- The part is the spine of a standing indoor figure and carries its arms, head and drives.
- Datum: its foot, on a steel plate, where one M8 screw comes up through the plate on the column's centre line.
- Brackets hold all four sides with M6 screws at 40 and 94 mm height.
- Two angles tie it to a waist plate with M6 screws at 967 mm, left and right. The plate's opening is 32 x 32 mm.
- On the back, a board tray is screwed on at 1,008 and 1,056 mm, and a crossbar at 1,128, 1,178 and 1,228 mm (all M6). Heights are adjusted at assembly.
- Cables run up the back and need holding.
- Worst load: 200 N sideways at 1,213 mm. The waist plate may help, but don't count on it for strength.
- The shell above leaves room up to 1,255 mm.
- Quantity: one a year.

Every neighbour above the foot wants an M6 screw at a height that is adjusted at assembly. A 30 x 30 mm slotted aluminium profile gives that on all four sides without drilling, and its back slot also takes the cable clips. It passes the 32 mm opening with 1 mm a side.

The section modulus is about 2,150 mm³. Bending is worst just above the top bracket screw: 200 × (1,213 - 94) / 2,150 = 104 MPa, against a yield of about 170. Alone it would bend roughly 40 mm at the crossbar, so it relies on the waist plate for stiffness, though not for strength.

The length is 1,245 mm, 17 mm past the highest screw and 10 mm below the limit. The only work after sawing is an M8 thread, 22 mm deep, in the 6.8 mm core hole at the foot.

The model, in FreeCAD:

```python
"""Column."""

import math
import FreeCAD as App
import Part
from FreeCAD import Vector

COLUMN = 30
COLUMN_L = 1245
SLOT_SIDE = ((4.1, 0), (4.1, 2.2), (8.2, 2.2), (8.2, 5), (4.2, 9))  # half width, depth
COLUMN_CORE, COLUMN_VOID, COLUMN_VOID_AT, COLUMN_CORNER, COLUMN_TAP = 6.8, 3.4, 11.6, 2, 22


def around(radius, angles):
    """Points on a circle, or on an ellipse of two radii."""
    a, b = radius if isinstance(radius, tuple) else (radius, radius)
    return [(a * math.cos(math.radians(t)), b * math.sin(math.radians(t))) for t in angles]


def column_outline():
    """Corners of the profile's section: four slots, four rounded edges."""
    half, r = COLUMN / 2, COLUMN_CORNER
    side = [(half - depth, -w) for w, depth in SLOT_SIDE] + [(half - depth, w) for w, depth in reversed(SLOT_SIDE)]
    side += [(half - r + x, half - r + y) for x, y in around(r, range(0, 91, 30))]
    return [App.Rotation(Vector(0, 0, 1), 90 * k).multVec(Vector(x, y, 0)) for k in range(4) for x, y in side]


outline = column_outline()
section = Part.Face(Part.makePolygon(outline + [outline[0]]))
column = section.extrude(Vector(0, 0, COLUMN_L))

bores = [Part.makeCylinder(COLUMN_CORE / 2, COLUMN_L)]
for x in (-COLUMN_VOID_AT, COLUMN_VOID_AT):
    for y in (-COLUMN_VOID_AT, COLUMN_VOID_AT):
        bores.append(Part.makeCylinder(COLUMN_VOID / 2, COLUMN_L, Vector(x, y, 0)))
for bore in bores:
    column = column.cut(bore)
column = column.cut(Part.makeCylinder(4, COLUMN_TAP))  # M8

result = column
Part.show(result)
```
